- A box on top of a motor that holds its power socket and hides the slack of the leads.
- Datum: the foot's underside and the front face, on the centre line.
- Below: a flat with a gasket in its own recess, and M4 threads 26.5 to either side, 9 ahead of the front face and 38.5 behind it. The leads come up through it.
- Socket: flange 53 x 56, centred 35.5 above the foot; M4 screws 45 x 48 apart, which need 8.5 of thread. Its insert, 21 x 33, reaches 8 behind the front face.
- The socket's gasket is 1 thick and must be squeezed by a fifth, with metal clamped on metal.
- Leads: four of 3 and three of 1.5 diameter, in loops up to 24 across that rise to 59.5.
- No higher than 78. IP65; plugging forces by hand.
- 1,500 a year.

The socket's flange gives the front its size: 55 wide and 63.5 high. The back is half round, which leaves room for the loops. A356 from a gravity die suits a deep, open-bottomed box; 1° of draft lets it off the core.

The walls are 3.5 and the roof leaves 60 inside, just above the loops' 59.5. The front wall is 5, too thin for 8.5 of thread, so the sides are cast solid as columns behind the screws.

A window of 25 x 38 passes the insert. Round it a recess 0.8 deep takes the 1 mm gasket: the flange comes down on metal and squeezes it by a fifth.

The foot is 4 thick and reaches ahead of the front face, where its two front screws stay in reach. Foot and front are milled, as both seal; the front is cut from 4.5 up, just above the foot.

The model, in build123d:

```python
"""Plug housing."""

from build123d import *

DRAFT = 1
POCKET_DRAFT = 2
BLEND = 1.6  # inside, where the walls meet the roof
ALLOY_STOCK = 1.5
PITCH = {3: 0.5, 4: 0.7, 5: 0.8, 6: 1, 20: 1.5}
CLEARANCE = {3: 3.4, 4: 4.5, 5: 5.5, 6: 6.6}
GASKET_SEAT = 0.8
PLUG_W = 55
PLUG_H = 63.5
PLUG_STRAIGHT = 14
PLUG_WALL = 3.5
PLUG_FRONT_WALL = 5
PLUG_FILLET = 4
FOOT_T = 4
FOOT_STEP = 4.5
FOOT_LOBE = 4.5
FOOT_SCREW_X = 26.5
FOOT_SCREW_Y = (-9, 38.5)
COLUMN_X = 17.5  # columns that carry the socket's threads
WINDOW_W, WINDOW_H, WINDOW_R, WINDOW_DEPTH = 25, 38, 3.5, 7
SOCKET_Z, SOCKET_SCREWS, SOCKET_THREAD = 35.5, (45, 48), 8.5
SOCKET_RECESS = (35, 48, 6)  # for the gasket
FOOT_SCREWS = [(side * FOOT_SCREW_X, y) for y in FOOT_SCREW_Y for side in (-1, 1)]
HANGING = (Align.CENTER, Align.CENTER, Align.MAX)


def corners(width, height):
    return [(sx * width / 2, sy * height / 2) for sx, sy in ((1, 1), (-1, 1), (-1, -1), (1, -1))]


def hole(d, depth):
    Cylinder(d / 2, depth, align=HANGING, mode=Mode.SUBTRACT)


def tapped(size, depth):
    """A blind thread, drilled two pitches deeper."""
    hole(size, depth)
    hole(size - PITCH[size], depth + 2 * PITCH[size])


def round_backed(width, front):
    """In plan: square in front, half round behind."""
    with BuildSketch() as plan:
        with BuildLine():
            Polyline((-width / 2, PLUG_STRAIGHT), (-width / 2, front), (width / 2, front), (width / 2, PLUG_STRAIGHT))
            ThreePointArc((width / 2, PLUG_STRAIGHT), (0, PLUG_STRAIGHT + width / 2), (-width / 2, PLUG_STRAIGHT))
        make_face()
    return plan.sketch


def plug_foot():
    front, back = FOOT_SCREW_Y
    with BuildSketch() as foot:
        with Locations((0, front - FOOT_LOBE + 1)):
            Rectangle(PLUG_W + 1, back - front + 2 * FOOT_LOBE, align=(Align.CENTER, Align.MIN))
        fillet(foot.vertices(), FOOT_LOBE + 1)
        with Locations(*FOOT_SCREWS):
            Circle(FOOT_LOBE)
    return foot.sketch


def plug_room():
    with BuildSketch() as room:
        add(round_backed(PLUG_W - 2 * PLUG_WALL, PLUG_FRONT_WALL))
        with Locations(*[(side * (COLUMN_X + PLUG_W / 4), 0) for side in (-1, 1)]):
            Rectangle(PLUG_W / 2, 2 * PLUG_STRAIGHT + 1, mode=Mode.SUBTRACT)
        fillet(room.vertices(), 2.8)
    return room.sketch


def plug_casting():
    """Gravity die casting, parted at the underside of its foot."""
    s = ALLOY_STOCK
    with BuildPart() as casting:
        extrude(Plane.XY.offset(-s) * round_backed(PLUG_W, -s - 0.5), amount=PLUG_H + s, dir=(0, 0, 1), taper=DRAFT)
        fillet([e for e in casting.faces().sort_by(Axis.Z)[-1].edges() if e.center().Y > 0], PLUG_FILLET)
        extrude(Plane.XY.offset(-s) * plug_foot(), amount=FOOT_T + s, dir=(0, 0, 1), taper=POCKET_DRAFT)
        with BuildPart(mode=Mode.SUBTRACT) as room:
            extrude(Plane.XY.offset(-s) * plug_room(), amount=PLUG_H - PLUG_WALL + s, dir=(0, 0, 1), taper=DRAFT)
            fillet(room.edges().group_by(Axis.Z)[-1], BLEND)
    return casting.part


front = Plane.XZ.shift_origin((0, 0, SOCKET_Z))
with BuildPart() as housing:
    add(plug_casting())
    split(bisect_by=Plane.XY, keep=Keep.TOP)
    with Locations((0, 0, FOOT_STEP)):
        Box(2 * PLUG_W, 5, PLUG_H, align=(Align.CENTER, Align.MAX, Align.MIN), mode=Mode.SUBTRACT)
    with BuildSketch(front):
        RectangleRounded(WINDOW_W, WINDOW_H, WINDOW_R)
    extrude(amount=-WINDOW_DEPTH, mode=Mode.SUBTRACT)
    with BuildSketch(front):
        RectangleRounded(*SOCKET_RECESS)
    extrude(amount=-GASKET_SEAT, mode=Mode.SUBTRACT)
    with Locations(front), Locations(*corners(*SOCKET_SCREWS)):
        tapped(4, SOCKET_THREAD)
    with Locations(*[(x, y, FOOT_T) for x, y in FOOT_SCREWS]):
        hole(CLEARANCE[4], FOOT_T)

result = housing.part
```
